Patch antennas look out from two opposite sides of a spacecraft, through a fabric blanket. Each needs a mount. Heights are in mm from the panel's outer skin.
- The antenna is 64 × 48, bonded to a flat face at height 20. It wants metal behind it at least 115 across.
- A socket of 6.35 diameter stands 8 out of its back, and its 4 mm cable must run through the mount into the body.
- The panel is 13 thick, with an M12 thread in its core from 0.5 to 12.5 below the skin. Both skins have a hole of 13 there, and the nearest unit stands 34 behind the panel.
- The blanket's outside is at height 9, and its hole is 34 across.
- A stowed solar panel passes over, with an opening of 195 round the antenna.
- Two a year.

A face, a stem and a thread on one axis make a turned part. I take 6061-T6 bar and two chuckings; at two a year the chips matter less than a joint between a plate and a stem would.

The disc is 130 mm across, which gives the antenna its metal backing and leaves 32 mm to the edge of the panel's opening. It is 4 mm thick, so its underside stands 7 mm clear of the blanket.

The stem is 30 mm, 2 mm clear of the blanket's hole all round, and its shoulder seats on the skin. Below it a 9.4 mm relief, 5 mm long, lets the shoulder pull down fully; the M12 thread then has 7.5 mm in the core.

A pocket of 16 × 16 mm takes the antenna's socket and leaves 8 mm behind it for the cable. From there a 5 mm bore leads the 4 mm cable through the thread. The part is tumbled and painted white, with the thread and the shoulder's seat masked, as paint would jam the thread.

The part in CadQuery (millimetres):

```python
"""Antenna disc."""

import cadquery as cq

APOTHEM = 570
SIDE_SKIN = 0.5
SIDE_CORE = 12
SIDE_T = SIDE_CORE + 2 * SIDE_SKIN
STUD_STEM = 30
ANTENNA_D = 130
ANTENNA_FACE = 590
SOCKET_ROOM = 16

STEM_THREAD = (-SIDE_T - 11, -5)  # the two ends of the M12 thread, from the outer skin; it stands 11 out behind the panel

face = ANTENNA_FACE - APOTHEM
outline = [
    (2.5, STEM_THREAD[0]),
    # the threaded stem from its tip up to the outer skin, with its relief
    (6 - 1, STEM_THREAD[0]),
    (6, STEM_THREAD[0] + 1),
    (6, STEM_THREAD[1]),
    (4.7, STEM_THREAD[1]),
    (4.7, 0),
    (STUD_STEM / 2 - 0.5, 0),
    (STUD_STEM / 2, 0.5),
    # the disc
    (STUD_STEM / 2, face - 4),
    (ANTENNA_D / 2 - 0.5, face - 4),
    (ANTENNA_D / 2, face - 4 + 0.5),
    (ANTENNA_D / 2, face - 1),
    (ANTENNA_D / 2 - 1, face),
    # the socket
    (SOCKET_ROOM / 2, face),
    (SOCKET_ROOM / 2, face - SOCKET_ROOM),
    (2.5, face - SOCKET_ROOM),
]

result = cq.Workplane("XZ").polyline(outline).close().revolve(360, (0, 0, 0), (0, 1, 0))
```
